A drone's rotor turns at up to 4,200 rpm on two ball bearings of 12 mm bore, and this shaft ties the rotor to them. Upward from the lower bearing's underside (z = 0, in mm), the bearings fill z 0 to 6 and 27 to 33 with a loose spacer between, the rotor's aluminium bell has a 12 mm press bore from 33 to 42, and the hub on top leaves a recess 15 across and 2.2 deep; a 15.5 mm washer with an M4 screw closes the stack from below. Lift pulls the bell up with as much as 114 N, the propeller's torque goes from bell to hub without passing through the shaft, spray drift gets in, and 12,000 are made a year.

The shaft carries lift and side load but no torque, so it needs neither key nor flat. It is turned from bar in 303 stainless, which cuts freely, and passivated against the spray.

The bearings fix the 12 mm diameter. A head 15 mm across and 2 mm high sits on top of the bell, inside the hub's recess, so the lift doesn't depend on the press fit alone. The other end stops at z = 1, which is 1 mm inside the lower bearing. The washer therefore bears on the inner ring and not on the shaft, and its screw clamps rings, spacer and bell into one stack.

The M4 thread is 10 mm deep, with a drilled lead beyond it for the tap. At 114 N the pull on the ring of metal round that thread is only 114 / 100 mm² = 1.1 MPa. A 0.5 mm chamfer leads the shaft into bell and bearings.

The part in CadQuery (millimetres):

```python
"""Motor shaft. The lower bearing's underside, z = 0 in the brief, is at z = 22 here."""

import cadquery as cq

SLIP = 0.04  # off a spigot that is glued or only centres
BEARING_BORE = 12
BEARING_Z = (22, 49)
SHAFT_HEAD_D, SHAFT_HEAD_H, SHAFT_TAP = 15, 2, 10
SHAFT_FOOT = BEARING_Z[0] + 1  # short of the bearing's face, so that the retainer clamps the inner rings
HUB_Z = 64


def turned(profile):
    """A profile of (radius, z) revolved about z."""
    return cq.Workplane("XZ").polyline(profile).close().revolve(360, (0, 0), (0, 1))


r, head, foot, top = BEARING_BORE / 2, (SHAFT_HEAD_D - SLIP) / 2, SHAFT_FOOT, HUB_Z + SHAFT_HEAD_H
bore = [(0, foot + SHAFT_TAP + 4), (1.65, foot + SHAFT_TAP + 3), (1.65, foot + SHAFT_TAP), (2, foot + SHAFT_TAP), (2, foot)]
shaft = turned(bore + [(r - 0.5, foot), (r, foot + 0.5), (r, HUB_Z), (head, HUB_Z), (head, top), (0, top)])

result = shaft
```
